- 50 a year, for the deck of an outdoor field rover.
- The rail runs lengthwise under a sheet lid and carries three round M10 bosses, 18 mm in diameter, which pass vertically through it and are welded in.
- Datum: the rail's middle, with + to the rear.
- Bosses at -325, +215 and +355.
- Cross members 40 mm high face each other at ±385. The rail fits between them, flush on top, and is welded all round.
- A 40 mm square cross beam is welded against one side at +285, which closes the beam's end. The rail must fit on the left or the right.
- Worst load, when the rover is hoisted: 2.2 kN upward on the boss at +215, together with 0.6 kN on the front one.

With the lifting eyes at -325 and +215, the rear end carries (0.6 x 60 + 2.2 x 600)/770 = 1.76 kN. The moment at the rear boss, 170 mm from that end, is 300 N m. I use 40 mm square tube in S235, which matches the cross members. With a 2 mm wall and the boss holes taken out of top and bottom, about 2.15 cm³ remains, so the stress is 139 MPa.

The tube is sawn to 770 mm and drilled in a jig. The boss holes are 18.25 mm and go through both walls, so each boss can be welded at top and bottom and can't tilt under a side pull.

Welding closes the ends of the rail and of the cross beam. A 5 mm hole in each side wall at +285 vents them: one opens into the beam, the other to the outside. With both walls drilled, the rail fits either side.

The part in OpenSCAD (millimetres):

```openscad
// Deck rail. Carries the lid, and the bosses for the payload.

$fn = 96;
eps = 0.01;

TUBE = 40;
TUBE_WALL = 3;
TUBE_BORE_R = 2;
LIGHT_WALL = 2;  // of the upper frame, which carries covers and payload; the lower frame and the rear uprights take the running gear
FRAME_FRONT = 300;
FRAME_REAR = 1150;
FRAME_MID = (FRAME_FRONT + FRAME_REAR) / 2;
BAY = FRAME_REAR - FRAME_FRONT - 2 * TUBE;
DECK_BOSS_D = 18;
DECK_BOSS_X = [400, 940, 1080];
PAYLOAD_X = 1010;

// Walls of a frame tube, as the turn about x that brings the top there.
TOP = 0;
BOTTOM = 180;
NEAR = 90;
FAR = -90;


module rounded_square(side, r) {
    offset(r = r) square(side - 2 * r, center = true);
}


// Along x, about its middle.
module square_tube(length, wall = TUBE_WALL, side = TUBE) {
    rotate([90, 0, 90])
        linear_extrude(height = length, center = true)
            difference() {
                rounded_square(side, wall + TUBE_BORE_R);
                rounded_square(side - 2 * wall, TUBE_BORE_R);
            }
}


// Holes in one wall of a frame tube, at these x along its middle.
module wall_holes(d, spots, face) {
    depth = TUBE_WALL + 1;
    rotate([face, 0, 0])
        for (x = spots)
            translate([x, 0, TUBE / 2 - depth])
                cylinder(d = d, h = depth + eps);
}


difference() {
    square_tube(BAY, LIGHT_WALL);
    for (face = [TOP, BOTTOM])
        wall_holes(DECK_BOSS_D + 0.25, [for (x = DECK_BOSS_X) x - FRAME_MID], face);
    for (face = [NEAR, FAR])
        wall_holes(5, [PAYLOAD_X - FRAME_MID], face);  // vents
}
```
